This disc carries one piston pump of an underwater vehicle and ties it to the frame inside a clear tube of 280 mm bore, which metal must not touch. Ten a year. Coordinates are from the pump's axis, x to the right and y up, seen from the inner side.
- Frame rods at (±86, ±86): 12 mm pilots, M10 studs, 3.2 kN each.
- Sea side: cylinder head, four M5 on a 130 mm circle at 45°. Its 72 mm bearing stands 3 mm proud and pushes with up to 5.4 kN. Air vents at (0, ±48).
- Inner side: a 156 mm gear turns 2 mm off the face, on a 56 mm sleeve. The motor's 40 mm pinion turns 1 mm off it.
- Gearmotor at (94, 0), sea side: 22 mm pilot, four M4 on 35 mm.
- At x = −100: M6 rod at y = 0, draw-wire sensor at 28 (M3, ±11), M8×1 switch at −26.
- Board: M3, 72 × 42 about (0, 101).
- Ballast: M8 at (0, −105), (±52, −92).
- Cable grommets, 22 mm: (±58, 104), (114, −40).
- Tray tongues: (±90, ±46.5).

Nearly everything here is a hole in one flat plate, so I laser the outline and large windows from 10 mm 6061-T6 and finish the fits on the mill.

The bearing sits in a recess 72 mm wide and 3 mm deep. Its outer ring bears on the step down to a 66 mm window, 650 mm² in all, so 5.4 kN gives 8 MPa. The sleeve passes with 5 mm to spare all round. Across the weakest diameter, bending between bearing and rods comes to about 60 MPa.

With the gear only 2 mm away and the pinion 1 mm, no screw head under them may stand out: the M5 heads go into counterbores 5.5 mm deep, and the motor's M4 screws are countersunk. Rod and motor pilots are reamed, since they set the frame's line and the gear centres.

The disc is 274 mm across. Four blind holes in its rim, 5 mm wide and 8 deep, take plastic pads that keep the metal off the tube.

The part in build123d (millimetres):

```python
"""Engine disc."""

import math
from collections import namedtuple
from build123d import *

PITCH = {3: 0.5, 4: 0.7, 5: 0.8, 6: 1.0, 8: 1.25, 10: 1.5, 12: 1.75}
CLEARANCE = {3: 3.4, 4: 4.5, 5: 5.5, 6: 6.6, 8: 9.0, 10: 11.0}
COUNTERBORE = {3: 6.5, 4: 8.0, 5: 10.0, 6: 11.0, 8: 15.0}
POINT = 0.3  # length of a drill's point, in diameters
RUN_OUT = 3  # pitches drilled beyond a blind thread
UP = (0, 0, 1)
DOWN = (0, 0, -1)
Drilled = namedtuple("Drilled", "at along d depth blind pitch reamed sink recess", defaults=(False, 0, False, 0, None))


def polar(r, degrees):
    return (r * math.cos(math.radians(degrees)), r * math.sin(math.radians(degrees)))


def circle_of(r, count, first=0, centre=(0, 0)):
    return [(centre[0] + x, centre[1] + y) for x, y in (polar(r, first + 360 * k / count) for k in range(count))]


def corners_of(dx, dy, centre=(0, 0)):
    return [(centre[0] + i * dx / 2, centre[1] + j * dy / 2) for i, j in ((1, 1), (-1, 1), (-1, -1), (1, -1))]


def pair_of(dx, centre=(0, 0)):
    return [(centre[0] + i * dx / 2, centre[1]) for i in (1, -1)]


def from_top(points, z):
    return [((x, y, z), DOWN) for x, y in points]


def from_below(points, z=0):
    return [((x, y, z), UP) for x, y in points]


def radial(r, z, count, first=0):
    return [((x * r, y * r, z), (-x, -y, 0)) for x, y in circle_of(1, count, first)]


def plain(spots, d, depth, blind=False):
    return [Drilled(at, along, d, depth, blind) for at, along in spots]


def clear(spots, m, depth):
    return plain(spots, CLEARANCE[m], depth)


def tapped(spots, m, depth, blind=False, pitch=None):
    return [Drilled(at, along, m, depth, blind, pitch or PITCH[m]) for at, along in spots]


def reamed(spots, d, depth, blind=False):
    return [Drilled(at, along, d, depth, blind, reamed=True) for at, along in spots]


def sunk(spots, m, depth):
    return [Drilled(at, along, CLEARANCE[m], depth, sink=round(2.24 * m + 0.2, 1)) for at, along in spots]


def recessed(spots, m, depth, deep):
    return [Drilled(at, along, CLEARANCE[m], depth, recess=(COUNTERBORE[m], deep)) for at, along in spots]


def core_of(hole):
    """The drill that opens a hole, and how deep its full diameter goes."""
    if hole.pitch:
        return round(hole.d - hole.pitch + 0.001, 1), hole.depth + RUN_OUT * hole.pitch * hole.blind
    if hole.reamed:
        return round(hole.d - (0.2 if hole.d <= 13 else 0.5), 1), hole.depth + 1.0 * hole.blind
    return hole.d, hole.depth


def face_through(points):
    return Face(Wire.make_polygon([(r, 0, z) for k, (r, z) in enumerate(points) if (r, z) != points[k - 1]]))


def drill(holes):
    """Cuts the holes from the piece that is being built."""
    cutters = []
    for hole in holes:
        r, (core, deep) = hole.d / 2, core_of(hole)
        mouth = [(r, 0)]
        if hole.sink:
            mouth = [(hole.sink / 2, 0), (r, hole.sink / 2 - r)]
        if hole.recess:
            mouth = [(hole.recess[0] / 2, 0), (hole.recess[0] / 2, hole.recess[1]), (r, hole.recess[1])]
        end = [(core / 2, hole.depth), (core / 2, deep), (0, deep + POINT * core)] if hole.blind else [(0, hole.depth)]
        cutter = Solid.revolve(face_through([(0, 0), *mouth, (r, hole.depth), *end]), 360, Axis.Z)
        cutters.append(Plane(hole.at, z_dir=hole.along).location * cutter)
    add(cutters, mode=Mode.SUBTRACT)


GROMMET_SEAT = 22
ROD_PLACES = corners_of(172, 172)
DISC_D, DISC_T = 274, 10
ROD_PILOT = 12
DISC_ROD_HOLES = reamed(from_top(ROD_PLACES, DISC_T), ROD_PILOT, DISC_T)
DISC_PAD_HOLES = plain(radial(DISC_D / 2, DISC_T / 2, 4), 5, 8, True)
WEIGHT_PLACES = [(0, -105), (52, -92), (-52, -92)]
BOARD_INSET = 4
DRIVE_BOARD = (80, 50)
SWITCH_D = 8
SWITCH_PITCH = 1
WIRE_SENSOR_SCREWS = 22


def board_holes(size, centre=(0, 0), turned=False):
    return corners_of(*[side - 2 * BOARD_INSET for side in (size[::-1] if turned else size)], centre)


def switch_hole(place, t):
    return tapped(from_top([place], t), SWITCH_D, t, pitch=SWITCH_PITCH)


HEAD_SCREW_PLACES, VENT_PLACES = circle_of(65, 4, 45), circle_of(48, 2, 90)
THRUST_BEARING, THRUST_SHOULDER, THRUST_RECESS = (50, 72, 12), 66, 3  # 6910
MODULE = 2
WHEEL_TEETH = 76
PINION_TEETH = 18
MOTOR_PLACE = (MODULE * (WHEEL_TEETH + PINION_TEETH) / 2, 0)
ENGINE_PILOT = 22
ENGINE_MOTOR_CIRCLE = 35
YOKE_ARM = 100
ENGINE_WIRE_PLACE, ENGINE_SWITCH_PLACE, ENGINE_BOARD_PLACE = (-YOKE_ARM, 28), (-YOKE_ARM, -26), (0, 101)
TRAY_Z, TRAY_T, TRAY_TONGUES = 45, 3, 180
ENGINE_CABLE_PLACES, LOW_CABLE_PLACE = pair_of(116, (0, 104)), (114, -40)
ENGINE_DISC_WINDOWS = [(0, 0, THRUST_SHOULDER), *((*place, GROMMET_SEAT) for place in (*ENGINE_CABLE_PLACES, LOW_CABLE_PLACE))]
DISC_HEAD_BOLTS = recessed(from_top(HEAD_SCREW_PLACES, DISC_T), 5, DISC_T, 5.5)
DISC_MOTOR_BOLTS = sunk(from_top(circle_of(ENGINE_MOTOR_CIRCLE / 2, 4, 45, MOTOR_PLACE), DISC_T), 4, DISC_T)
DISC_YOKE_BOLT = clear(from_below([(-YOKE_ARM, 0)]), 6, DISC_T)
DISC_SENSOR_BOLTS = clear(from_top(pair_of(WIRE_SENSOR_SCREWS, ENGINE_WIRE_PLACE), DISC_T), 3, DISC_T)
DISC_BOARD_HOLES = tapped(from_below(board_holes(DRIVE_BOARD, ENGINE_BOARD_PLACE)), 3, DISC_T)
DISC_WEIGHT_BOLTS = clear(from_top(WEIGHT_PLACES, DISC_T), 8, DISC_T)
ENGINE_DISC_HOLES = (DISC_ROD_HOLES + DISC_PAD_HOLES + DISC_HEAD_BOLTS + DISC_MOTOR_BOLTS + DISC_YOKE_BOLT + DISC_SENSOR_BOLTS + DISC_BOARD_HOLES + DISC_WEIGHT_BOLTS
                     + reamed(from_top([MOTOR_PLACE], DISC_T), ENGINE_PILOT, DISC_T) + switch_hole(ENGINE_SWITCH_PLACE, DISC_T)
                     + plain(from_top([*VENT_PLACES, ENGINE_WIRE_PLACE, *corners_of(TRAY_TONGUES, 2 * TRAY_Z + TRAY_T)], DISC_T), 6, DISC_T))
BASE = (Align.CENTER, Align.CENTER, Align.MIN)


def disc_outline(d, windows):
    with BuildSketch() as outline:
        Circle(d / 2)
        for x, y, size in windows:
            with Locations((x, y)):
                Circle(size / 2, mode=Mode.SUBTRACT)
    return outline.sketch


with BuildPart() as part:
    extrude(disc_outline(DISC_D, ENGINE_DISC_WINDOWS), DISC_T)
    Cylinder(THRUST_BEARING[1] / 2, THRUST_RECESS, align=BASE, mode=Mode.SUBTRACT)
    drill(ENGINE_DISC_HOLES)

result = part.part
```
